An 18 litre hydraulic tank has end walls of only 2 mm steel sheet, too thin to hold a thread. Each of its three ports, for suction, return and drain, needs a part on the wall's outer face that takes an M16 × 1.5 fitting with a 12 mm shank and a hexagon of 22 mm, or 24 mm on the drain plug. The wall has an 18 mm hole at each port, and the lowest is centred 16 mm above the tank's bottom edge. The pressure is close to zero, but hoses and a filter shake on the fittings, and no oil may weep. With 900 a year, it should be one part for all three.

The fitting's shank sets the length: 12 mm of thread fits in a boss 14 mm long, so the hexagon pulls down on the end face before the shank runs out of thread. A parallel thread and bare steel faces would still weep, so all three fittings must go in with thread sealant.

The outside is 26 mm. That gives the end face a flat ring 4 mm wide, of which a 22 mm hexagon covers 2.5 mm at its flats and all at its corners, and leaves 5 mm of wall round the thread. It also covers the 18 mm hole in the sheet by 4 mm all round, so the boss can be set by eye and still close the hole. At the lowest port it ends 3 mm above the tank's edge, which leaves room for the weld.

It is turned from S235 bar, tapped through and parted off, then welded to the sheet with one seam round its foot. The steel matches the tank and welds without preparation. Both ends are chamfered alike, so it cannot be put on the wrong way round.

CAD program (build123d, mm):

```python
"""Port boss."""

import math
from build123d import *

PORT_BOSS = ([(26, 14)], [(16, 14)])  # M16 x 1.5 hose port


def lathe_line(steps, way=1, edge=0.5):
    """(radius, z) corners of an outside (way 1) or a bore (way -1); each edge that leads from an end is chamfered."""
    points, z = [], 0
    for k, step in enumerate(steps):
        r0, r1, length = step[0] / 2, step[-2] / 2, step[-1]
        leads = lambda r, others: r0 == r1 > 0 and length > 2 * edge and all(way * (r - d / 2) > edge + 0.05 for s in others for d in s[:-1])
        ramp = lambda r, others, end: bool(others) and 0 < way * (others[0][end] / 2 - r) <= 0.55  # up to a slightly larger step
        points += [(r0 - way * edge, z), (r0, z + edge)] if leads(r0, steps[:k]) else [(r0, z + ramp(r0, steps[:k][::-1], -2))]
        z = round(z + length, 6)
        points += [(r1, z - edge), (r1 - way * edge, z)] if leads(r1, steps[k + 1:]) else [(r1, z - ramp(r1, steps[k + 1:], 0))]
    return [p for k, p in enumerate(points) if k == 0 or math.dist(p, points[k - 1]) > 1e-6]


def turned(outside, bore=(), at=Location(), edge=0.5, mode=Mode.ADD):
    line = lathe_line(outside, 1, edge)
    inside = lathe_line(bore, -1, edge) if bore else [(0, 0), (0, line[-1][1])]
    section = Face(Wire.make_polygon([(r, 0, z) for r, z in line + inside[::-1]]))
    revolve(at * section, Axis.Z.located(at), mode=mode)


sizes = PORT_BOSS

with BuildPart() as p:
    turned(*sizes)

result = p.part
```
